- Top half of the shell of a survey drone's starboard wing panel; it also carries the control aerial.
- Datum: aircraft centreline for span, chord plane for height.
- The lower skin meets it along the chord plane. Common outline, as span / leading edge aft / chord: 68 / 7 / 161, 200 / 45 / 137, 450 / 135 / 94, 690 / 218 / 58 mm, closing at 750.
- Root fitting: its spigot enters the skin by 10 mm; the section there rises 16.6 mm above the chord plane.
- Four ribs, at 220, 330, 440 and 550 mm, are bonded to both skins.
- Whip aerial: 2.8 mm shank, at span 425, 196 mm aft.
- Lift: 17 N per panel at 20 m/s.
- -35 to +40 °C, in sun and snow; 40 a year.

This is a large, shallow shell: 682 mm long, 161 mm wide at the root and less than 17 mm deep. It opens fully toward the chord plane, so it leaves a mould without undercuts. I form it from ABS sheet in a hollow mould, which makes the outside true and smooth. The inside only has to meet glue.

The wall is 1 mm. With an area of about 0.07 m² the skin weighs about 75 g. The lift of 17 N spread over that area is only 240 Pa, and the ribs hold the shape between root and tip.

The edge is trimmed 0.08 mm short of the chord plane, which leaves room for a bead of glue against the lower skin. At the tip the section shrinks to a closed, rounded end, so no separate cap is needed. The aerial gets one 3 mm hole, drilled square to the surface in a jig.

The part in CadQuery (millimetres):

```python
"""Starboard upper wing skin."""

import math
import cadquery as cq

BOND = 0.2  # glue line
SEAM = BOND / 2
WING_ROWS = [(20, -7, 170, 17.5, 6), (200, 45, 137, 14, 5), (450, 135, 94, 10, 3.5), (690, 218, 58, 6, 2.5),
             (730, 235, 40, 4, 2), (745, 243, 20, 2.2, 1.5), (750, 246, 8, 1.2, 1.1)]
FOIL_SKIN, FOIL_SEAM = 1.0, 0.08
TRAILING_EDGE = 0.6  # half its thickness


def through(rows, x):
    """The row at x, on curves that pass through all the rows and never overshoot them."""
    i = min(max(sum(r[0] <= x for r in rows) - 1, 0), len(rows) - 2)
    step = rows[i + 1][0] - rows[i][0]
    t, out = (x - rows[i][0]) / step, []
    for c in range(1, len(rows[0])):
        rates = [(b[c] - a[c]) / (b[0] - a[0]) for a, b in zip(rows, rows[1:])]
        slopes = [rates[0], *(2 * p * q / (p + q) if p * q > 0 else 0 for p, q in zip(rates, rates[1:])), rates[-1]]
        out.append((1 + 2 * t) * (1 - t) ** 2 * rows[i][c] + t * t * (3 - 2 * t) * rows[i + 1][c]
                   + t * (1 - t) * step * ((1 - t) * slopes[i] - t * slopes[i + 1]))
    return out


def curve(points):
    return cq.Edge.makeSpline(points, parameters=list(range(len(points))), scale=False)


def closed(edge, *corners):
    """The edge, and straight lines from its end by the corners back to its start."""
    points = [edge.endPoint(), *(cq.Vector(*c) for c in corners), edge.startPoint()]
    return cq.Wire.assembleEdges([edge, *(cq.Edge.makeLine(a, b) for a, b in zip(points, points[1:]))])


def foil_z(u, height):
    """Height of a four-digit aerofoil at the share u of its chord."""
    u = min(max(u, 0), 1)
    return 10 * height * (0.2969 * math.sqrt(u) - 0.126 * u - 0.3516 * u ** 2 + 0.2843 * u ** 3 - 0.1036 * u ** 4) + TRAILING_EDGE * u


def foil_side(rows, x, inset=0.0):
    """Points from leading to trailing edge on the upper face; with inset, on the inside of a skin that thick."""
    lead, chord, height, _ = through(rows, x)
    turns = [math.pi * k / 16 for k in range(17)]

    def z(y):
        return min(foil_z((y + inset * math.cos(t)) / chord, height) - inset * math.sin(t) for t in turns)

    def runs_out(inner, outer):
        for _ in range(24):
            middle = (inner + outer) / 2
            inner, outer = (middle, outer) if z(middle) > 0 else (inner, middle)
        return inner

    first, last = (runs_out(0.3 * chord, 0), runs_out(0.3 * chord, chord)) if inset else (0, chord)
    places = [first + (last - first) * (1 - math.cos(t / 2)) for t in turns]
    return [cq.Vector(x, lead + y, z(y)) for y in places]


def spaced(first, last, count):
    return [first + (last - first) * k / (count - 1) for k in range(count)]


def crowded(first, last, count):
    """Stations that crowd toward the last."""
    return [first + (last - first) * math.sin(t) / math.sin(1.5) for t in spaced(0, 1.5, count)]


WING_JOINT = 52
ROOT_BAND = 16
WING_SKIN_FROM = WING_JOINT + ROOT_BAND
WING_TIP = WING_ROWS[-1][0]
WHIP_X = 425
WHIP_Y = 196


def whip_plane():
    lead, chord, height, _ = through(WING_ROWS, WHIP_X)

    def at(y):
        return cq.Vector(-WHIP_X, y, foil_z((y - lead) / chord, height))

    normal = cq.Vector(1, 0, 0).cross(at(WHIP_Y + 1) - at(WHIP_Y - 1))
    return cq.Plane(origin=at(WHIP_Y), xDir=cq.Vector(1, 0, 0), normal=normal)


def skin_section(rows, x, inset=0.0, skirt=-FOIL_SEAM):
    """The upper half of the section. It is closed skirt beyond the chord plane."""
    points = foil_side(rows, x, inset)
    if not inset:
        points[0] = cq.Vector(x, points[0].y, FOIL_SEAM)
    first, last = points[0], points[-1]
    corners = [(x, last.y + max(skirt, 0) / 10, -skirt)] + [(x, first.y - skirt / 10, -skirt)] * (skirt > 0)
    return closed(curve(points), *corners)


def skin(rows, stations, room):
    outside = cq.Solid.makeLoft([skin_section(rows, x) for x in stations])
    inside = cq.Solid.makeLoft([skin_section(rows, x, FOIL_SKIN, 2) for x in room])
    return cq.Workplane(obj=outside).cut(cq.Workplane(obj=inside))


port = skin(WING_ROWS, crowded(WING_SKIN_FROM + SEAM, WING_TIP, 26), crowded(WING_SKIN_FROM - 2, WING_TIP - 2.5, 26))
whip_hole = cq.Workplane(whip_plane()).circle(3 / 2).extrude(3, both=True)

result = port.mirror("YZ").cut(whip_hole)
```
